Each of a quadcopter's four arms plugs into the hull through this part, and comes off for transport. Distances run inward from its outer face, on the arm's axis. The arm brings a spigot 31.95 mm in diameter and 53 long, a 58 mm collar that meets the outer face, and an O-ring of 32 x 1.5 mm. The hull holds the part in a 36.2 mm bore over the first 14 mm; further in, a deck lies 20 mm below the axis, with two M3 screws coming up at 57 mm, 10.5 either side. At the inner end there must be ways for a 14 mm connector centred 6 mm below the axis, with a flat 6 mm below its own centre, an M5 locking screw 9 mm above the axis, and 3 mm keys 3 mm above and 10 to either side. The rotor lifts with 48 N, 347 mm outside the face. Rain reaches the joint. Yearly need: 160.

The arm loads the mouth with 48 N x 347 mm = 16.7 N·m. Spread over about 50 mm of spigot, that is a pair of forces near 330 N, so a long plain bore does the work. Turning gives the 32 mm bore its fit in 6061-T6; 0.05 mm of clearance over that length lets the motor move only about 0.4 mm each way.

The body is 36 mm outside, a 2 mm wall, and sees about 10 MPa in bending. A recess 34.3 mm wide and 2 deep at the mouth squeezes the O-ring by 22 %. The floor is 7.8 mm thick, enough to take the M3 threads crosswise with over 2 mm of metal on each side. It starts as a 49.5 mm flange that is milled to a flat foot 28 mm wide, 20 mm below the axis, to stand on the deck. Key holes are 3.1 mm and the locking hole 5.5.

The model, in FreeCAD:

```python
"""Socket. z runs outward along the arm's axis, with the outer face at z = -5; x points up."""

import math

import FreeCAD as App
import Part
from FreeCAD import Vector

X = Vector(1, 0, 0)
Y = Vector(0, 1, 0)
Z = Vector(0, 0, 1)
PITCH = {2: 0.4, 2.5: 0.45, 3: 0.5, 4: 0.7, 5: 0.8, 6: 1}
CLEAR = {2: 2.4, 2.5: 2.9, 3: 3.4, 4: 4.5, 5: 5.5}
DOWEL_EYE = 3.1
COLLAR_T = 5
JOINT_D, SOCKET_D, SOCKET_FLANGE_D, SOCKET_FLAT, SOCKET_FOOT = 32, 36, 49.5, 20, 14
SPIGOT_END = -58
SOCKET_FLOOR = -58.2
SOCKET_END = -66
SEAL_D = 34.3
SEAL_DEPTH = 2
SOCKET = [(0, SOCKET_END), (SOCKET_FLANGE_D / 2, SOCKET_END), (SOCKET_FLANGE_D / 2, SPIGOT_END), (SOCKET_D / 2, SPIGOT_END), (SOCKET_D / 2, -COLLAR_T), (SEAL_D / 2, -COLLAR_T),
          (SEAL_D / 2, -COLLAR_T - SEAL_DEPTH), (JOINT_D / 2, -COLLAR_T - SEAL_DEPTH, 0.3), (JOINT_D / 2, SOCKET_FLOOR), (0, SOCKET_FLOOR)]
PLUG_AT = (-6, 0)
PLUG_D = 14
PLUG_FLAT = 6
PLUG_PLAY = 0.05
LOCK_AT = (9, 0)
KEYS = [(3, 10), (3, -10)]  # one for each sense of rotation; the other eye of a socket is blanked, so a wrong arm won't go in
SOCKET_SCREWS = [(-10.5, -62), (10.5, -62)]


def drill(part, points, way, d, depth):
    return part.cut([Part.makeCylinder(d / 2, depth, Vector(*p), way) for p in points])


def tap(part, points, way, d, depth):
    """A blind thread, with the drill's run-out under it."""
    part = drill(part, points, way, d, depth)
    return drill(part, points, way, d - PITCH[d], depth + 2 * PITCH[d])


def rounding(start, centre, end):
    """The short arc about centre from start to end."""
    middle = (start + end) * 0.5 - centre
    middle.normalize()
    return Part.Arc(start, centre + middle * (start - centre).Length, end).toShape()


def symmetric(radius, start, half, end):
    """A face with a flat toward -x: half runs from start to end on the +y side, and a circle about the origin closes it."""
    edges = half + [Part.LineSegment(end, Vector(end.x, -end.y, 0)).toShape()]
    edges += [e.mirror(Vector(0, 0, 0), Y) for e in reversed(half)]
    edges.append(Part.Arc(Vector(start.x, -start.y, 0), Vector(radius, 0, 0), start).toShape())
    return Part.Face(Part.Wire(edges))


def flatted(d, flat, at=(0, 0, 0), radius=1.6):
    """A circle with a flat toward -x."""
    r = d / 2
    x = radius - flat
    centre = Vector(x, math.sqrt((r - radius) ** 2 - x ** 2), 0)
    start = centre * (r / (r - radius))
    end = Vector(-flat, centre.y, 0)
    face = symmetric(r, start, [rounding(start, centre, end)], end)
    face.translate(Vector(*at))
    return face


def chamfered(profile):
    """A half section's points (radius, z), each third number worked out as a chamfer."""
    points = []
    for before, p, after in zip(profile[-1:] + profile, profile, profile[1:] + profile[:1]):
        if len(p) == 2:
            points.append(p)
        else:
            points += [tuple(round(v + (w - v) * p[2] / math.dist(p[:2], q[:2]), 4) for v, w in zip(p[:2], q)) for q in (before, after)]
    return points


def half_section(profile):
    points = [Vector(r, 0, z) for r, z in chamfered(profile)]
    return Part.Face(Part.makePolygon(points + points[:1]))


def plug_seat(z):
    return flatted(PLUG_D + 2 * PLUG_PLAY, PLUG_FLAT + PLUG_PLAY, (*PLUG_AT, z))


def socket_foot():
    """The socket's inner end: round, on a flat foot that stands on the deck."""
    r = SOCKET_D / 2 + 0.3
    neck, corner = 6, 1  # fillet radii
    y = SOCKET_FOOT + neck
    centre = Vector(-math.sqrt((r + neck) ** 2 - y ** 2), y, 0)
    start = centre * (r / (r + neck))
    side = Vector(centre.x, SOCKET_FOOT, 0)
    side_end = Vector(corner - SOCKET_FLAT, SOCKET_FOOT, 0)
    end = Vector(-SOCKET_FLAT, SOCKET_FOOT - corner, 0)
    half = [
        rounding(start, centre, side),
        Part.LineSegment(side, side_end).toShape(),
        rounding(side_end, Vector(side_end.x, end.y, 0), end),
    ]
    foot = symmetric(r, start, half, end)
    foot.translate(Z * SOCKET_END)
    return foot


socket = half_section(SOCKET).revolve(Vector(0, 0, 0), Z, 360)
socket = socket.common(socket_foot().extrude(Z * -SOCKET_END))
socket = socket.cut(plug_seat(SOCKET_END).extrude(Z * (SOCKET_FLOOR - SOCKET_END)))
for at, d in ((LOCK_AT, CLEAR[5]), *[(key, DOWEL_EYE) for key in KEYS]):
    socket = drill(socket, [(*at, SOCKET_END)], Z, d, SOCKET_FLOOR - SOCKET_END)
socket = tap(socket, [(-SOCKET_FLAT, y, z) for y, z in SOCKET_SCREWS], X, 3, 9)

result = socket.removeSplitter()
Part.show(result)
```
